This piece closes the rear of a sealed probe and carries its rear running gear. We build 40 a year.

Datum: the body's end face, plus outward.
- **Body:** bore 42 mm to -9.5, sealing bore 38.5 mm from -11.5 to -17, then M36 x 1.5 to -28. A conical lock pin enters radially at -5.
- **Battery:** a rubber ring, 23 mm inside and 4 mm thick, needs a face at -30. A 14 mm knob reaches to -17.
- **Spider:** bore 26 mm, seated at +16, with three M5 screws on a 39 mm circle and a 4 mm dowel at radius 16.5, midway between two screws.
- **Axle:** a 17.98 mm pilot with its shoulder at +13, then a 16 mm M12 stub.
- **Slider:** a 27 mm skirt passes over the centre, and a bush comes to +34.

The rope pulls at +259.5 with 513 N sideways and 1,410 N along. Wet outside, dry inside.

The side load sets the outer end. At the flange face it gives 513 N × 243.5 mm = 125 N m. The boss there is 25.95 mm outside and 18 mm inside, which makes 95 MPa; 6061-T6 yields at about 240. The boss ends at +33, 1 mm short of the bush. Its 20 mm deep bore takes the axle's bending, so the M12 thread mainly takes the pull.

The flange is 50 mm across and 16 mm thick, enough for blind M5 holes. The M12 hole is also blind: its drill point stops about 1.9 mm short of the battery recess, so water cannot follow the axle inside.

An O-ring groove 1.6 mm below the sealing bore squeezes a 2 mm ring by a fifth and keeps the M36 thread dry. The lock pin gets a vee groove all round, because the thread's stopping angle is not known.

Nearly every surface is round, so the block is turned, then drilled in a jig and anodised.

CAD program (CadQuery, mm):

```python
"""Base block."""

import math
import cadquery as cq

LEG_ANGLES = (0, 120, 240)                  # from the top: top, right, left
ARM_ANGLES = tuple(90 + angle for angle in LEG_ANGLES)
SPIDER_SCREW = 5
KEY_R = 16.5
DOWEL_D = 4
DOWEL_DRILL = 8
CLAMP_ANGLE = 150
FLANGE_D, FLANGE_T, BOSS_D, BOSS_TOP, SPIDER_PCD = 50, 16, 26, 33, 39
AXLE_D = 18
AXLE_ROOT = 12
AXLE_PILOT = 20
BLOCK_TAP, BLOCK_DRILL, SCREW_TAP, SCREW_DRILL = 19, 23, 11.5, 13.5
END_PILOT = 42
END_PILOT_L = 9
END_THREAD = 36
END_L = 30
END_HOLLOW, END_HOLLOW_L = 24, 15
GROOVE_W = 2.65
GROOVE_DEEP = 1.6
SEAL_BORE = 38.5
END_GROOVE = 12.3
END_LAND_TO = 16.5
FIT = 0.05                                  # a pilot's play, off the shaft
VEE_AT, VEE_DEEP, VEE_FLOOR = 4.5, 2, 1.5
VEE_ROOT = END_PILOT - FIT - 2 * VEE_DEEP


def broken(corners):
    """The outline with its chamfers cut."""
    out = []
    for k, (d, z, *size) in enumerate(corners):
        if not size:
            out.append((d, z))
            continue
        for near in (corners[k - 1], corners[(k + 1) % len(corners)]):
            share = size[0] / math.hypot((near[0] - d) / 2, near[1] - z)
            out.append((d + (near[0] - d) * share, z + (near[1] - z) * share))
    return out


def half_section(corners):
    return cq.Workplane("XZ").polyline([(d / 2, z) for d, z in broken(corners)]).close()


def band(d0, d1, z0, z1):
    """The section of a groove or a ring."""
    return half_section([(d0, z0), (d1, z0), (d1, z1), (d0, z1)])


def drilled(d, depth, core=None):
    """A blind hole down from z = 0 with the drill's point; a tapped one stands at its major diameter to its own depth, and below that goes on as core = (diameter, depth)."""
    point_d, point_z = core or (d, depth)
    steps = [(d, -depth), (point_d, -depth), (point_d, -point_z)] if core else [(d, -depth)]
    return half_section([(0, 0), (d, 0), *steps, (0, -point_z - 0.3 * point_d)]).revolve()


UNIT_END = [(0, END_HOLLOW_L - END_L), (END_HOLLOW, END_HOLLOW_L - END_L), (END_HOLLOW, -END_L), (END_THREAD, -END_L, 1.2), (END_THREAD, -END_LAND_TO), (SEAL_BORE - FIT, -END_LAND_TO, 0.3), (SEAL_BORE - FIT, -END_PILOT_L),
            (END_PILOT - FIT, -END_PILOT_L, 0.3), (END_PILOT - FIT, 0), (FLANGE_D, 0, 0.5), (FLANGE_D, FLANGE_T, 0.5)]
UNIT_GROOVES = [(END_THREAD - 2.4, -END_LAND_TO - GROOVE_W, -END_LAND_TO), (SEAL_BORE - 2 * GROOVE_DEEP, -END_GROOVE - GROOVE_W, -END_GROOVE)]      # root, from, to
BLOCK_OUTLINE = [*UNIT_END, (BOSS_D - FIT, FLANGE_T), (BOSS_D - FIT, BOSS_TOP, 0.8), (AXLE_D, BOSS_TOP, 0.5), (AXLE_D, BOSS_TOP - AXLE_PILOT), (0, BOSS_TOP - AXLE_PILOT)]


def unit_end(outline):
    """A piece that screws into the body: thread relief, O-ring groove, and the lock pin's vee."""
    part = half_section(outline).revolve()
    for root, z0, z1 in UNIT_GROOVES:
        part = part.cut(band(root, 2 * root, z0, z1).revolve())
    rim = VEE_ROOT + 2 * VEE_DEEP + 2
    vee = half_section([(d, side * (VEE_FLOOR + d - VEE_ROOT) / 2 - VEE_AT) for d, side in ((VEE_ROOT, -1), (rim, -1), (rim, 1), (VEE_ROOT, 1))])
    return part.cut(vee.revolve())


def on_flange(hole, r, angle):
    return hole.translate((r, 0, FLANGE_T)).rotate((0, 0, 0), (0, 0, 1), angle)


part = unit_end(BLOCK_OUTLINE)
part = part.cut(drilled(AXLE_ROOT, BLOCK_TAP, (10.2, BLOCK_DRILL)).translate((0, 0, BOSS_TOP - AXLE_PILOT)))
for angle in ARM_ANGLES:
    part = part.cut(on_flange(drilled(SPIDER_SCREW, SCREW_TAP, (4.2, SCREW_DRILL)), SPIDER_PCD / 2, angle))
part = part.cut(on_flange(drilled(DOWEL_D, DOWEL_DRILL), KEY_R, CLAMP_ANGLE))      # reamed

result = part
```
